Each platform rail of our stair climber needs a solid thread for the screw that keeps the toe plate's side cheek in place. The rail is hollow aluminium, 30 mm wide, with side walls of 2 mm, and it has a 20 mm hole straight through both. An M8 screw comes from outside through a steel sleeve, 12 mm in diameter, that must seat hard on your part; 14 mm of thread is left to go in. The cheek floats on the sleeve, so the payload doesn't come this way, only knocks.

Nothing may stand out from the rail on either side, as the cheek moves 1.5 mm from its face. The platform is welded, then painted. 400 a year.

A 2 mm wall holds only about one and a half turns of M8, and a rivet nut's flange would stand out under the cheek. So the thread goes into a plug that fills the rail from side to side: 6061 aluminium, which welds to the walls, 19.9 in diameter and 30 long.

Both ends have a 1.5 mm chamfer. The weld bead fills it and can be dressed flush, which leaves the sleeve a flat seat. Being welded to both walls, the plug can't tilt when somebody kicks the toe.

It is turned from bar with a straight hole for M8. I tap it only after welding, so that heat doesn't spoil the thread. The screw gets its full 14 mm.

CAD program (CadQuery, mm):

```python
"""Toe boss."""

import cadquery as cq

RAIL_W = 30
BOSS_D = 20
BOSS_WELD = 1.5


def toe_boss_profile():
    """Through a rail, with a weld chamfer at each end; the beads are dressed flush."""
    r, c = BOSS_D / 2 - 0.05, BOSS_WELD
    return [(4.5, 0), (r - c, 0), (r, c), (r, RAIL_W - c), (r - c, RAIL_W), (4.5, RAIL_W), (4, RAIL_W - 0.5), (4, 0.5)]


profile = toe_boss_profile()

result = cq.Workplane("XZ").polyline(profile).close().revolve(360, (0, 0, 0), (0, 1, 0))
```
